Each belt track of a stair climber has an inner and an outer side plate. One part, the same at three heights in both tracks, holds the plates apart and carries what guides the belt. That makes 1,800 a year.

Origin: the inner plate's face, on the track's centre line, at the part's mid-height.

- Inner plate: M6 screws 22 mm to either side, entering 11 mm.
- Outer plate: 65 mm away, with M4 screws at −22, 0 and 22 mm, entering up to 11 mm.
- Belt guides bear on the front and rear ends, 34.2 mm from the centre line. Each has two M5 screws, 22 and 44 mm from the inner plate, entering up to 7.5 mm.
- An M8 belt-tensioning screw passes vertically on the centre line, 33 mm out, and pushes with 1.4 kN. In one place a chain-setting screw presses down on the centre line, 8 mm out, with 2.5 kN.
- A battery slides past some of them: stay within 6.5 mm above and below mid-height.
- Stair edges push on the rear guide with up to 1.7 kN.
- Wet and gritty.

One plain block that fits all six places saves sorting and set-ups, even though most places leave some threads empty. It is 68.4 × 65 × 12 mm, milled so that the 65 mm between the plates and the 68.4 mm between the guides are true.

The thickness follows from the edge threads. An M6 in a 12 mm edge keeps 3 mm of metal on each side, and the block stays inside the battery's limit.

The tensioning screw bends the block between the plates by 1,400 × 33 × 32/65 = 23 N m. Through the M8 hole the section is 60.4 × 12 mm, so that is 16 MPa. The chain's screw gives less, 2,500 × 8 × 57/65 = 18 N m. The stair's push acts along the 68.4 mm length, where the block is far stiffer.

Thread depths are 14 mm for M6, 13 for M4 and 9 for M5. They are tapped in a jig, and the M8 goes right through. 6061-T6 holds these threads and resists the wet.

CAD program (CadQuery, mm):

```python
"""Track block. Here z = 0 is its underside, so the brief's origin lies at z = 6."""

import cadquery as cq

SIDES = (-1, 1)
COARSE = {3: 0.5, 4: 0.7, 5: 0.8, 6: 1, 8: 1.25, 10: 1.5}  # ISO 261 pitches
BELT_Y = 93
PLATE_Y = 55
PLATE_T = 5
PLATE_OUT = PLATE_Y + PLATE_T
SIDE_Y = 128
SIDE_T = 3
BLOCK_T = 12
BLOCK_SCREW_U = 22
RAIL_SCREW_Y = (-11, 11)  # from the belt's middle, which is 33 from the inner plate
BLOCK_DEEP = SIDE_Y - SIDE_T - PLATE_OUT
BAY_WIDE = 68.4


def tapped(at, along, size, depth):
    """A tapped hole, drilled three pitches deeper than its thread."""
    step = COARSE[size]
    mouth = size / 2
    r = round(size - step + 0.01, 1) / 2
    deep = depth + 3 * step
    tool = (
        cq.Workplane("XZ")
        .polyline([(0, -1), (mouth, -1), (mouth, depth), (r, depth), (r, deep), (0, deep + 0.6 * r)])
        .close()
        .revolve(360, (0, 0), (0, 1))
    )
    return tool.val().moved(cq.Plane(origin=at, normal=along).location)


BLOCK_HOLES = (
    [tapped((k * BLOCK_SCREW_U, 0, BLOCK_T / 2), (0, 1, 0), 6, 14) for k in SIDES]
    + [tapped((k * BLOCK_SCREW_U, BLOCK_DEEP, BLOCK_T / 2), (0, -1, 0), 4, 13) for k in (-1, 0, 1)]
    + [
        tapped((k * BAY_WIDE / 2, BELT_Y - PLATE_OUT + y, BLOCK_T / 2), (-k, 0, 0), 5, 9)
        for k in SIDES
        for y in RAIL_SCREW_Y
    ]
    + [tapped((0, BELT_Y - PLATE_OUT, BLOCK_T), (0, 0, -1), 8, BLOCK_T + 2.5)]
)

part = cq.Workplane("XY").box(BAY_WIDE, BLOCK_DEEP, BLOCK_T, centered=(True, False, False))
for h in BLOCK_HOLES:
    part = part.cut(cq.Workplane(obj=h))

result = part
```
